A brushless motor drives the gear train of a servo through this first gear. Heights are from the motor's mounting face.

- Motor shaft: 3 mm, ending at 6 mm, with a flat 1.2 mm from its axis over the last 4 mm. The motor's pilot stands 1.5 mm high.
- Driven wheel: 81 teeth, module 0.3, 20°, profile shift -0.4, lying from 4 to 6 mm, on a centre distance of 14.55 mm.
- The motor is fitted through a 10 mm hole with this gear already on its shaft.
- Torque is 0.113 N·m at stall, in both directions; speed is up to 13,300 rpm, in grease.
- -40 to 85 °C outside.
- Yearly need: 600.

The centre distance fixes the teeth: 2 × 14.55 / 0.3 = 97, less 81, leaves 16. A shift of +0.4 matches the wheel's -0.4 and keeps a 16-tooth pinion from being undercut. The tips are 5.64 mm across and pass the 10 mm hole easily.

The gear is hobbed from 16MnCr5 and case-hardened, since the teeth are small and run fast. The case is only 0.06 mm deep, so the tips keep a tough core.

It is 4 mm long, though the wheel needs only 2, to use the whole flat. A broached D bore with 0.03 mm of room takes retaining compound. The flat drives, and the bond alone would see 0.113 N·m / 1.5 mm = 75 N over 38 mm², or 2 MPa. Between bore and tooth root 0.63 mm of steel remains. The lower end stays 0.5 mm above the motor's pilot.

The model, in CadQuery:

```python
"""Motor pinion. Origin: its lower end, 2 mm above the motor's mounting face."""

import math
import cadquery as cq

STAGES = [(0.3, 16, 81, 2), (0.3, 13, 83, 3.5), (0.6, 12, 36, 7), (0.8, 13, 32, 10.3)]
PRESSURE_ANGLE, SHIFT = 20, 0.4  # pinions are shifted out and wheels in
THINNING = 0.02  # each tooth is so much thinner, for backlash
PINIONS = [(m, z, SHIFT) for m, z, _, _ in STAGES]
BOND_GAP = 0.03  # the bore is so much wider than the shaft, and retaining compound fills this gap
MOTOR_PINION_L, MOTOR_FLAT = 4, 1.2  # bonded on the motor's shaft, and driven by its flat
MOTOR_SHAFT_D = 3


def tip_d(gear):
    module, teeth, shift = gear
    return module * (teeth + 2 + 2 * shift)


def half_tooth(gear, radius):
    """Half the angle of a tooth at that radius, in degrees."""
    module, teeth, shift = gear
    alpha = math.radians(PRESSURE_ANGLE)
    thickness = module * (math.pi / 2 + 2 * shift * math.tan(alpha)) - THINNING
    roll = math.acos(min(1, module * teeth / 2 * math.cos(alpha) / radius))
    return math.degrees(thickness / (module * teeth) + math.tan(alpha) - alpha - math.tan(roll) + roll)


def polar(radius, angle):
    return radius * math.cos(math.radians(angle)), radius * math.sin(math.radians(angle))


def gear_outline(gear):
    """The first tooth points along +x."""
    module, teeth, shift = gear
    pitch, tip = 360 / teeth, tip_d(gear) / 2
    root = tip - 2.25 * module
    foot = max(module * teeth / 2 * math.cos(math.radians(PRESSURE_ANGLE)), root + 0.35 * module)
    radii = [foot + (tip - foot) * k / 4 for k in range(5)]
    outline = cq.Workplane("XY").moveTo(*polar(foot, -half_tooth(gear, foot)))
    for k in range(teeth):
        middle = k * pitch
        rising = [polar(r, middle - half_tooth(gear, r)) for r in radii]
        falling = [polar(r, middle + half_tooth(gear, r)) for r in reversed(radii)]
        outline = (
            outline.spline(rising[1:], includeCurrent=True)
            .threePointArc(polar(tip, middle), falling[0])
            .spline(falling[1:], includeCurrent=True)
            .threePointArc(
                polar(root, middle + pitch / 2),
                polar(foot, middle + pitch - half_tooth(gear, foot)),
            )
        )
    return outline.close()


def motor_pinion_bore():
    flat = (
        cq.Workplane("XY")
        .box(1, MOTOR_SHAFT_D, MOTOR_PINION_L, centered=(False, True, False))
        .translate((MOTOR_FLAT + BOND_GAP / 2, 0, 0))
    )
    return cq.Workplane("XY").circle((MOTOR_SHAFT_D + BOND_GAP) / 2).extrude(MOTOR_PINION_L).cut(flat)


pinion = gear_outline(PINIONS[0]).extrude(MOTOR_PINION_L).cut(motor_pinion_bore())

result = pinion
```
